When a brake piston is pushed back with a hand tool, something must push the other way. This piece does so, on the inner faces of the caliper's two outer fingers.

The fingers stand 45 to 65 mm apart, centred on the tool's axis, and pull the piece forward with 1.7 kN in all. It lies against the tool's flat front face, 40 mm across. An M14 screw on the axis holds it there, under a hexagon head 24 mm across flats. The space inside the caliper is curved like a brake pad, with its outer side up, and is 100 mm wide and 50 mm high. No more than 5 mm of thickness is available.

Brake dust, damp and salt. 20,000 a year.

The fingers pull forward, so the tool's broad face gives no support and the piece bends over the screw's head. The weakest section runs through the hole.

I make it 80 mm wide, which laps fingers 65 mm apart by 7.5 mm a side. If the load sits right at the tips, each half carries 0.85 kN at 28 mm from the edge of the head. At 3.5 mm thick, 21 mm of steel is left beside the 14.5 mm hole, a modulus of 43 mm³, and the stress is about 550 MPa. Structural steel would yield. C45 hardened and tempered to 30 HRC stands it, and keeps the plate inside the 5 mm.

The outline is arched like a pad to suit the space, with 2 mm corners. A two-station die pierces the hole and blanks the outline, so at 20,000 a year nothing is machined. Black paint covers it.

CAD program (FreeCAD, mm):

```python
"""Reaction plate. Arched like a brake pad, to lie behind the caliper's fingers."""

import FreeCAD as App
import Part
from FreeCAD import Vector

PLATE_T, PLATE_R = 3.5, 2
PLATE_W = 80  # spans the caliper's fingers
PLATE_TOP, PLATE_UNDER = 11, -27  # at its ends
PLATE_HOLE = 14.5
PLATE = [(PLATE_W / 2, PLATE_UNDER, PLATE_R), (PLATE_W / 2, PLATE_TOP, PLATE_R), (0, 19.5, 180),
         (-PLATE_W / 2, PLATE_TOP, PLATE_R), (-PLATE_W / 2, PLATE_UNDER, PLATE_R), (0, -14.5, 120)]


def outline(corners, thickness):
    """A plate through corners, each rounded by its own radius."""
    points = [Vector(x, y, 0) for x, y, radius in corners]
    plate = Part.Face(Part.makePolygon(points + points[:1])).extrude(Vector(0, 0, thickness))
    for x, y, radius in corners:
        if radius:
            corner = Vector(x, y, thickness / 2)
            edge = min(plate.Edges, key=lambda e: e.CenterOfMass.distanceToPoint(corner))
            plate = plate.makeFillet(radius, [edge])
    return plate


result = outline(PLATE, PLATE_T).cut(Part.makeCylinder(PLATE_HOLE / 2, PLATE_T))
Part.show(result)
```
